Three push keys on the front of an energy meter set its ratio. Each passes a finger's push on to a switch inside. The electronics behind are at mains potential.

Distances are from the inner face of the front wall, in mm:
- a round hole of 5.4 leads outwards through 1.5 of wall, then one of 5.6 through a 1 mm film, whose face is at 2.5;
- the switch's stem, 3.5 across, ends 3.4 behind the inner face, on the same axis;
- it travels 0.25 at 3.4 N and returns by itself;
- behind the wall, a radius of 5.5 is free;
- the key must not fall out, nor hold its switch down at any tolerance;
- it should still stand above the film when pressed.

150,000 a year are needed.

A finger touches this part while live circuits lie behind it, so it is moulded in V0 polycarbonate with a closed top 1.5 mm thick.

The plunger is 5 mm across, which leaves 0.2 mm a side in the wall. It stands 0.5 mm above the film at rest and 0.25 mm when pressed. A flange of 7.4 mm, 1.2 mm thick, cannot pass the hole and keeps the key in. At rest it lies 0.2 mm behind the wall, and that play takes up the tolerances, so the wall does not press the key on its switch.

The foot ends on the stem, 3.4 mm behind the wall. A 2.2 mm bore from below keeps the section even and still leaves a ring that bears on the 3.5 mm stem. The mould parts at the flange and a core pin forms the bore. The plunger has 0.5° of draft, and the top edge is rounded by 0.4 mm.

The model, in build123d:

```python
"""Key. A hollow plunger, with its top towards +z. At rest its flange, at z = 0, lies 0.2 mm behind the front wall's inner face.
TOP, PANEL_Z, PANEL_TOP, CEILING and KEY_Z are heights over the meter's back."""

from build123d import *

TOP = 65
THIN = 1.5
RIB_DRAFT = 0.5
BOARD_T = 1.6
PANEL_Z = 52.5
PANEL_TOP = PANEL_Z + BOARD_T
FASCIA_T = 1
CEILING = TOP - FASCIA_T - THIN
KEY_D = 5
KEY_FLANGE = 1.2
KEY_PROUD = 0.5
SWITCH_H = 5
KEY_PLAY = 0.2  # over the flange, so that no switch is held down
KEY_Z = CEILING - KEY_PLAY
CUT = Mode.SUBTRACT


def posts(places, d, z, mode=Mode.ADD, draft=0):
    """Round posts or holes of diameter d at z[0]."""
    for x, y in places:
        with BuildSketch(Plane((x, y, z[0]), (1, 0, 0), (0, 0, z[1] - z[0]))) as plan:
            Circle(d / 2)
        extrude(plan.sketch, abs(z[1] - z[0]), taper=draft, mode=mode)


top, foot = TOP + KEY_PROUD - KEY_Z, PANEL_TOP + SWITCH_H - KEY_Z
with BuildPart() as key:
    posts([(0, 0)], KEY_D, (0, top), draft=RIB_DRAFT)
    fillet(key.edges().sort_by(Axis.Z)[-1], 0.4)
    posts([(0, 0)], KEY_D + 2.4, (0, -KEY_FLANGE))
    posts([(0, 0)], KEY_D, (0, foot), draft=RIB_DRAFT)
    posts([(0, 0)], 2.2, (foot, top - THIN), CUT, RIB_DRAFT)

result = key.part
```
